The operator steers two X-ray stands from a box that hangs on the table's accessory rail. We need its body.

The rail is 25 mm high and 10 mm thick, and stands 8 mm off the table's side, on round posts of 16 mm at half its height; one of them is behind this box. The box must hang on it, clamp without tools behind the rail, and bear a hand leaning on it.

On top go two joysticks (M22 body, 48 mm base, held by a nut, with a 3 mm locating peg 17 mm off centre), a stop button (M22, 40 mm head) and a keypad of 170 × 70 mm with its lead beneath. All M22 bodies reach 24 mm down. Inside goes a terminal strip, 160 × 16 × 14 mm, with two M4 threads 150 mm apart. The main cable, 14 mm, leaves downward through a bush for a 20 mm hole, with a 15 mm bore. Two leads to the next box, 5 and 4 mm, and four cores of 1.5 mm to the brakes under the table top must leave downward too.

Along the rail 435 mm are free before the next box. Gloved hands, disinfectant, spills. Thirty a year.

A hook, a clamping lip and a closed box can all come from one extruded section, so the body needs no brackets. It is 6061, sawn to 425 mm, drilled and anodised, which stands up to wiping.

The box is 102 mm deep and 105 mm high; with its hook the section is 117 mm deep. A hook 8 mm thick lies over the rail and drops 4 mm behind it, within the 8 mm gap and 0.5 mm above the rail's posts. Under the rail a lip 12 mm thick takes two M6 set screws that press upward; they are reached from below, near the ends.

The top is 6 mm thick, against 4 mm for the walls, because the stop button screws straight into it. The joysticks get plain 22.5 mm holes and a 3.2 mm hole for the peg, which keeps their axes square to the table. Joysticks sit at the two ends, with stop button and keypad between them.

Solid corners, 14 mm square, run the full length and take the end caps' M4 screws.

The floor has two cable holes. The main cable leaves 1 mm of its bush's bore free, so the leads to the next box and to the brakes cannot get out beside it. They have a second 20 mm hole with a bush of its own, 40 mm from the first toward the next box. Side by side the 5 and 4 mm leads take 9 mm of its 15 mm bore, and the four thin cores lie beside them.

The model, in FreeCAD:

```python
"""Stand control box, drawn where it hangs: x runs along the rail from the middle of the table's base, the table's side is y = -300, and z counts up from the floor."""

import FreeCAD as App
import Part
from FreeCAD import Vector

PITCH = {3: 0.5, 4: 0.7, 5: 0.8, 6: 1, 8: 1.25, 10: 1.5, 12: 1.75, 16: 1.5, 22: 1.5}  # tapped sizes; M16 and M22 are fine threads
CLEAR = {3: 3.4, 4: 4.5, 5: 5.5, 6: 6.6, 8: 9, 10: 11, 12: 13.5, 16: 17.5}
CORD_GROMMET = (20, 15, 4)
SIDE_RAIL = (10, 25)
SIDE_RAIL_Z = 845
CONTROL_Y, CONTROL_Z, CONTROL_TOP = (-420, -318), (803, 908), 6
STAND_BOX_X = (-355, 70)
JOYSTICKS_X = (-278, 42)
STOP_BUTTON_X = -192
KEYPADS_X = (-75, 180)
TERMINAL_STRIP, TERMINAL_STRIP_AT = (160, 16, 14), (-110, -358)  # on the floor of the stands' control box
JOYSTICK_PEG = (3, 4, 17)  # it sets the joystick's axes square to the table: diameter, length, and how far off the middle
WAYS = {"+x": Vector(1, 0, 0), "-x": Vector(-1, 0, 0), "+z": Vector(0, 0, 1), "-z": Vector(0, 0, -1)}


def both(value, middle=0):
    return (middle - value, middle + value)


def slab(points, x, thickness):
    """Extrudes an outline of (y, z) corners along x."""
    corners = [Vector(x, y, z) for y, z in points]
    face = Part.Face(Part.makePolygon(corners + corners[:1]))
    return face.extrude(Vector(thickness, 0, 0))


def drill(shape, places, way, d, deep):
    """Drills from places on a face that looks the given way."""
    for place in places:
        shape = shape.cut(Part.makeCylinder(d / 2, deep, place, -WAYS[way]))
    return shape


def dimple(shape, places, way, d, deep):
    """A blind hole with the drill's point."""
    shape = drill(shape, places, way, d, deep)
    for place in places:
        shape = shape.cut(Part.makeCone(d / 2, 0, 0.3 * d, place - WAYS[way] * deep, -WAYS[way]))
    return shape


def tap(shape, places, way, size, deep, blind=False):
    """A thread, drawn at its major diameter; a blind one has the tap drill's hole and point under it."""
    shape = drill(shape, places, way, size, deep)
    if blind:
        pitch = PITCH[size]
        shape = dimple(shape, places, way, round(size - pitch, 1), deep + 3 * pitch)
    return shape


SOCKET_HOLE = 22.5

SIDE_RAIL_IN = -CONTROL_Y[1] - SIDE_RAIL[0]
RAIL_TOP, RAIL_BOTTOM = SIDE_RAIL_Z + SIDE_RAIL[1] / 2, SIDE_RAIL_Z - SIDE_RAIL[1] / 2
CONTROL_CAP_SCREWS = [(y, z) for y in (CONTROL_Y[0] + 7, CONTROL_Y[1] - 7) for z in (CONTROL_Z[0] + 7, CONTROL_Z[1] - 7)]
CONTROL_MIDDLE = sum(CONTROL_Y) / 2
CONTROL_LIP = 12
CONTROL_LEAD = (115, CONTROL_Y[0] + 27)
SECOND_OUTLET = 40  # from the main cable's hole toward the next box
TERMINAL_STRIP_SCREWS = [Vector(x, TERMINAL_STRIP_AT[1], CONTROL_Z[0]) for x in both(TERMINAL_STRIP[0] / 2 - 5, TERMINAL_STRIP_AT[0])]


def control_section():
    """A box with a hook that rides on the accessory rail, and a lip for its clamping screws."""
    (front, back), (low, high), behind = CONTROL_Y, CONTROL_Z, -SIDE_RAIL_IN + 0.3
    lip = RAIL_BOTTOM - 2
    outside = [(front, low), (back, low), (back, lip - CONTROL_LIP), (behind + 3, lip - CONTROL_LIP), (behind + 3, lip), (back, lip), (back, RAIL_TOP), (behind, RAIL_TOP), (behind, RAIL_TOP - 4),
               (behind + 5, RAIL_TOP - 4), (behind + 5, RAIL_TOP + 8), (back, RAIL_TOP + 8), (back, high), (front, high)]
    hollow = [(front + 4, low + 14), (front + 14, low + 14), (front + 14, low + 4), (back - 14, low + 4), (back - 14, low + 14), (back - 4, low + 14),
              (back - 4, high - 14), (back - 14, high - 14), (back - 14, high - CONTROL_TOP), (front + 14, high - CONTROL_TOP), (front + 14, high - 14), (front + 4, high - 14)]
    return outside, hollow


def on_controls(xs):
    return [Vector(x, CONTROL_MIDDLE, CONTROL_Z[1]) for x in xs]


def control_outlet(xs):
    return Vector(xs[0] + CONTROL_LEAD[0], CONTROL_LEAD[1], CONTROL_Z[0])


def control_clamps(xs):
    return [Vector(x, CONTROL_Y[1] + 6, RAIL_BOTTOM - 2 - CONTROL_LIP) for x in (xs[0] + 30, xs[1] - 30)]


def control_box(xs, devices, keypad):
    outside, hollow = control_section()
    shape = slab(outside, xs[0], xs[1] - xs[0]).cut(slab(hollow, xs[0], xs[1] - xs[0]))
    shape = tap(shape, on_controls(devices), "+z", 22, CONTROL_TOP)
    shape = drill(shape, on_controls([keypad]), "+z", 16.5, CONTROL_TOP)  # the keypad's lead
    shape = drill(shape, [control_outlet(xs)], "-z", CORD_GROMMET[0], CORD_GROMMET[2])
    shape = tap(shape, control_clamps(xs), "-z", 6, CONTROL_LIP)
    for x, way in zip(xs, ("-x", "+x")):
        shape = tap(shape, [Vector(x, y, z) for y, z in CONTROL_CAP_SCREWS], way, 4, 12, blind=True)
    return shape


box = control_box(STAND_BOX_X, [STOP_BUTTON_X], KEYPADS_X[0])
box = drill(box, [control_outlet(STAND_BOX_X) + Vector(SECOND_OUTLET, 0, 0)], "-z", CORD_GROMMET[0], CORD_GROMMET[2])  # for the leads to the next box and to the brakes
box = drill(box, on_controls(JOYSTICKS_X), "+z", SOCKET_HOLE, CONTROL_TOP)
box = drill(box, [place + Vector(0, JOYSTICK_PEG[2], 0) for place in on_controls(JOYSTICKS_X)], "+z", JOYSTICK_PEG[0] + 0.2, CONTROL_TOP)
box = drill(box, TERMINAL_STRIP_SCREWS, "-z", CLEAR[4], 4)

result = box.removeSplitter()
Part.show(result)
```
